Sliding cupboard doors are stopped by rubber rings on the face of a softwood rail. We need the piece that holds each ring in place. All depths are from the rail's face.

1. The ring is 27 mm across with a 15.2 mm bore, and lies from 0 to 7.5 mm.
2. A flat steel striker on the door hits the ring's rim from the side. It spans depths from 1.75 to 12.25 mm, and must meet rubber, not metal.
3. Other steel pins pass straight across the ring at a depth of 10.25 mm and must not touch anything.
4. The ring must not work its way off.
5. The rail is 22 mm thick, and nothing may show behind it.
6. Peak blow: about 300 N sideways.
7. Black finish; 1,200 a year; no moulds.

A flanged bush, turned from aluminium bar, needs no mould and takes black powder coat. Its 16 mm body stretches the 15.2 mm ring by 5%, so the rubber grips it. A flange 1.5 mm thick and 20 mm across traps the ring against the rail.

The flange is kept small on purpose: the ring stands 3.5 mm beyond it all round, so the striker squeezes rubber before it can reach metal. The bush is 9 mm long in all, which leaves 1.25 mm to the passing pins.

That gap has no room for a raised screw head. The 4.3 mm hole is therefore countersunk to 8 mm for a flush 4 mm wood screw; one 25 mm long goes 16 mm into the rail and stays hidden. The small end is turned outward and the bush parted off, then drilled and countersunk in a jig.

The part in CadQuery (millimetres):

```python
"""Buffer bush; z starts at the flange's outer face and points to the rail, whose face is at z = 9."""

import cadquery as cq

CLEAR = {3: 3.2, 3.5: 3.8, 4: 4.3}
BUFFER_L = 7.5
BUSH_D, BUSH_FLANGE_D, BUSH_L = 16, 20, 9  # the flange keeps the rubber on

bush = (
    cq.Workplane("XY")
    .circle(BUSH_FLANGE_D / 2)
    .extrude(BUSH_L - BUFFER_L)
    .faces(">Z")
    .workplane(origin=(0, 0, 0))
    .circle(BUSH_D / 2)
    .extrude(BUFFER_L)
    .faces("<Z")
    .workplane(origin=(0, 0, 0))
    .cskHole(CLEAR[4], 8, 90)
)

result = bush
```
